Design the housing that holds one arm's planetary reducer in a delta robot's frame, 900 a year. Measure from the bore axis and the output face. The reducer enters from the motor side. It has a 110 h7 pilot and a 145 mm flange, 8 mm thick, whose front must bear 24 mm behind the output face; eight M5 screws on a 135 mm circle hold it at 5 kN each. The four on the diagonals also hold a collar that fills the housing behind the flange, flush with the motor side, and reach 20 mm into the metal in front of the flange; the other four reach 12 mm. Frame plates lie 90 mm above and below the axis. Each is fixed by four M10 screws, at ±60 mm across and in two rows 44 mm apart, the first 15 mm behind the output face, and by two 10 mm dowels at ±40 mm midway between the rows. The dowels stay in the block. The reducer reacts with up to 143 Nm. A 6 mm gauge pin enters the output face 78 mm above the axis to set the arm's zero.

The two screw rows set the depth: 44 mm plus 15 mm from each row to the nearer face makes 74 mm. The reducer's flange must bear only 24 mm from the output face, so it sinks into a 146 mm seat from the motor side.

The block is 6061-T6, sawn from bar 156 mm wide. That leaves 5 mm of wall beside the seat, the thinnest place; above and below there are 17 mm. Pilot bore and seat are turned in one chucking, so they run true to each other, and the ends are milled from the bore.

The eight screws hold 8 × 5,000 × 0.15 × 0.0675 = 405 Nm by friction, against 143. Four of their threads go through to the output face and four are blind, 14 mm deep.

The dowel holes are reamed 0.02 mm under size to grip the pins. The gauge hole is 6.01 mm and 12 mm deep, so it ends before the seat begins; beside the seat only 2 mm of wall would be left.

The part in CadQuery (millimetres):

```python
"""Gearbox block. z runs along the bore from the output face; y is up."""

import math
import cadquery as cq

BLOCK_W, BLOCK_H, BLOCK_T = 156, 180, 74
EDGE, LEAD = 0.5, 1                 # broken edges; lead-in of seats and spigots
SCREW_X, SCREW_Y = 60, 22           # frame screws, from the middle of a block's end
FRAME_M = 10
FRAME_THREAD = 24
DOWEL_D, DOWEL_X = 10, 40
DOWEL_IN_BLOCK = 13
PITCH = {2.5: 0.45, 3: 0.5, 4: 0.7, 5: 0.8, 6: 1, 8: 1.25, 10: 1.5}
TAP_DRILL = {4: 3.3, 5: 4.2, 6: 5, 8: 6.8, 10: 8.5}
REAM_STOCK, REAM_RUN_OUT = 0.2, 0.5
TIGHT = -0.02
OUTPUT_PROUD = 5                    # the reducer's own output face stands so far out of the block's; FLANGE_Z counts from it
PILOT_D = 110
FLANGE_Z = 29
MOUNT_PCD, MOUNT_M = 135, 5         # the size 110 flange has eight holes of 5.5
SEAT_D = 146
SEAT_Z = FLANGE_Z - OUTPUT_PROUD
MOUNT_THREAD = 14
ZERO_PIN_D, ZERO_PIN_R, ZERO_PIN_DEPTH, ZERO_PIN_FIT = 6, 78, 12, 0.01  # 6 H7 for the zero gauge, straight above the axis


def polar(r, angle):
    return r * math.cos(math.radians(angle)), r * math.sin(math.radians(angle))


def bolt_circle(pcd, count, start=0):
    return [polar(pcd / 2, start + k * 360 / count) for k in range(count)]


def four(x, y):
    return [(x, y), (-x, y), (-x, -y), (x, -y)]


FRAME_SCREWS = four(SCREW_X, SCREW_Y)
DOWELS = [(-DOWEL_X, 0), (DOWEL_X, 0)]
MOUNT_HOLES, COLLAR_HOLES = bolt_circle(MOUNT_PCD, 4), bolt_circle(MOUNT_PCD, 4, 45)
ZERO_PIN = (0, ZERO_PIN_R)


def section(*points):
    """The half section of a round piece, from (diameter, z) corners."""
    return cq.Workplane("XZ").polyline([(d / 2, z) for d, z in points]).close()


def drill_depth(size, thread):
    return thread + 3 * PITCH[size]


def tapped(body, plane, points, size, thread):
    """A blind tapped hole at each of the points on the plane."""
    return (
        body.copyWorkplane(cq.Workplane(plane))
        .pushPoints(points).hole(size, thread)
        .pushPoints(points).hole(TAP_DRILL[size], drill_depth(size, thread))
    )


def reamed(body, plane, points, d, depth, fit=0):
    """A blind dowel hole with its lead-in at each of the points on the plane."""
    return (
        body.copyWorkplane(cq.Workplane(plane))
        .pushPoints(points).cskHole(d + fit, d + 2 * EDGE, 90, depth)
        .pushPoints(points).hole(d - REAM_STOCK, depth + REAM_RUN_OUT)
    )


output_face = cq.Plane(origin=(0, 0, 0), xDir=(-1, 0, 0), normal=(0, 0, -1))
seat = cq.Plane(origin=(0, 0, SEAT_Z), xDir=(1, 0, 0), normal=(0, 0, 1))

block = (
    cq.Workplane("XY")
    .box(BLOCK_W, BLOCK_H, BLOCK_T, centered=(True, True, False))
    .edges("<Z or (>Z and |X)").chamfer(EDGE)
)
bore = section((0, 0), (PILOT_D + 2 * EDGE, 0), (PILOT_D, EDGE), (PILOT_D, SEAT_Z - LEAD), (PILOT_D + 2 * LEAD, SEAT_Z), (SEAT_D, SEAT_Z),
               (SEAT_D, BLOCK_T - EDGE), (SEAT_D + 2 * EDGE, BLOCK_T), (0, BLOCK_T)).revolve(360, (0, 0, 0), (0, 1, 0))  # 110 H7 for the reducer's pilot
block = block.cut(bore)
block = block.copyWorkplane(cq.Workplane(seat)).pushPoints(COLLAR_HOLES).hole(MOUNT_M, SEAT_Z)
block = tapped(block, seat, MOUNT_HOLES, MOUNT_M, MOUNT_THREAD)
block = reamed(block, output_face, [ZERO_PIN], ZERO_PIN_D, ZERO_PIN_DEPTH, ZERO_PIN_FIT)
for side in (-1, 1):
    end = cq.Plane(origin=(0, side * BLOCK_H / 2, BLOCK_T / 2), xDir=(1, 0, 0), normal=(0, side, 0))
    block = tapped(block, end, FRAME_SCREWS, FRAME_M, FRAME_THREAD)
    block = reamed(block, end, DOWELS, DOWEL_D, DOWEL_IN_BLOCK, TIGHT)

result = block
```
